On a filling machine the product valve stands above a sheet-metal deck, and a support has to fill the space between.

- Datum: the valve's axis, which runs across the machine 60 mm above the deck.
- The valve's underside is a flat, 31 mm wide along the machine and 96 mm long across it, 39 mm below the axis. It has M6 threads 9 mm deep, 24 mm either side of the middle.
- The deck has 6.6 mm holes under those threads; the screws come from below.
- The deck ends 27 mm in front of the axis.
- Loads: 300 N down from a full hopper, and 1,178 N forward at axis height. The barrel's supports share the push, but assume that this one takes it all.
- Wash water runs over it.
- One for each machine, 500 a year.

The gap is 60 − 39 = 21 mm, and the part only has to be stiff and flat, so I make it a plain milled block of 6061-T6, anodised against wash water.

The screws run right through it in two 6.6 mm holes and draw valve, block and deck together. The block itself needs no threads.

Its size along the machine resists tipping. With 40 mm, the block heels over an edge 20 mm from the screws: 1,178 N x 60 mm / 20 mm = 3.5 kN, or 1.8 kN for each screw. A well-tightened stainless M6 holds about 6 kN, so the joint stays shut. The front edge also stays 7 mm inside the end of the deck.

Across the machine it is 72 mm long, which leaves almost 9 mm of metal beyond each hole. The hopper's 300 N is negligible over that area.

The model, in OpenSCAD:

```openscad
// Pedestal. It stands on the deck at z = 0; the valve's axis runs along y at z = 60.

$fn = 96;

CLEAR_6 = 6.6;  // clearance hole for M6
CENTRE_H = 60;  // valve's axis over the deck
VALVE_FLAT = 39;
PEDESTAL = [40, 72, CENTRE_H - VALVE_FLAT];
PEDESTAL_SCREWS = [-24, 24];

linear_extrude(height = PEDESTAL[2])
    difference() {
        square([PEDESTAL[0], PEDESTAL[1]], center = true);
        for (y = PEDESTAL_SCREWS)
            translate([0, y])
                circle(d = CLEAR_6);
    }
```
